Removable covers all over a kitchen machine are held by M4x6 screws, and behind each screw something must offer a thread from the inside of a sheet wall 1.2 to 1.5 thick. The screw's axis lies 13 in from that wall's inner face, the cover is 1 to 1.5 thick with a 4.5 hole, and there is 30 of free depth along the wall and inward. A cover weighs up to 4 kg on several screws and comes off for service many times, in steam and wash water. One machine has 22 such places, so 6,600 a year. At 12 of the 22 the wall's edge stops 8 short of the cover's inner face.

At 6,600 a year one common part is worth having, so the same small angle goes everywhere. It is 4 mm 304, laser-cut in strips, folded once, then drilled and tapped M4 through.

The thickness is there for the thread. 4 mm gives nearly six turns, which stand repeated service, where a 1.5 mm sheet would give two. The screws are stainless too and would seize in a dry thread, so each goes in with food-grade anti-seize paste or thread locker. An M4x6 screw through a 1.5 cover still fills the whole thread.

One leg is 25 long. The 17 of it past the bend lie flat on the wall, with room for a weld down each side. The other reaches 21 inward with the hole 13 from the wall. The bend has an inside radius of 4 and ends 3 before the hole. A hole cut in the flat would want about 8 there, twice the thickness, or folding pulls it oval, so this one is drilled 3.3 and tapped after the fold. A width of 18 leaves 7 of metal either side of the hole. With under 10 N of cover weight on each, the tab is stiff enough several times over.

The model, in FreeCAD:

```python
"""Cover tab. The origin is on the screw's axis, in the face that the cover lies on; z points out to the cover, and the wall's inner face is at y = -13."""

import math

import FreeCAD as App
import Part
from FreeCAD import Vector

PLATE = 4
TAB_REACH = 13
WIDTH = 18


def at_x(y, z):
    return Vector(-WIDTH / 2, y, z)


def line(a, b):
    return Part.LineSegment(a, b).toShape()


def bend(a, b, centre, r):
    """Quarter arc from a to b, round the upper left of the centre."""
    k = r * math.sqrt(0.5)
    return Part.Arc(a, centre + Vector(0, -k, k), b).toShape()


# Section of bent sheet, with an inside radius of PLATE
inner = PLATE
outer = inner + PLATE
centre = at_x(-TAB_REACH + outer, -outer)

p1 = at_x(8, 0)
p2 = at_x(-TAB_REACH + outer, 0)
p3 = at_x(-TAB_REACH, -outer)
p4 = at_x(-TAB_REACH, -25)
p5 = at_x(-TAB_REACH + PLATE, -25)
p6 = at_x(-TAB_REACH + PLATE, -outer)
p7 = at_x(-TAB_REACH + outer, -PLATE)
p8 = at_x(8, -PLATE)

section = Part.Wire([
    line(p1, p2),
    bend(p2, p3, centre, outer),
    line(p3, p4),
    line(p4, p5),
    line(p5, p6),
    bend(p6, p7, centre, inner),
    line(p7, p8),
    line(p8, p1),
])
tab = Part.Face(section).extrude(Vector(WIDTH, 0, 0))

# Plain hole under the head of the screw
hole = Part.makeCylinder(4 / 2, 9, Vector(0, 0, -8))

result = tab.cut(hole)
Part.show(result)
```
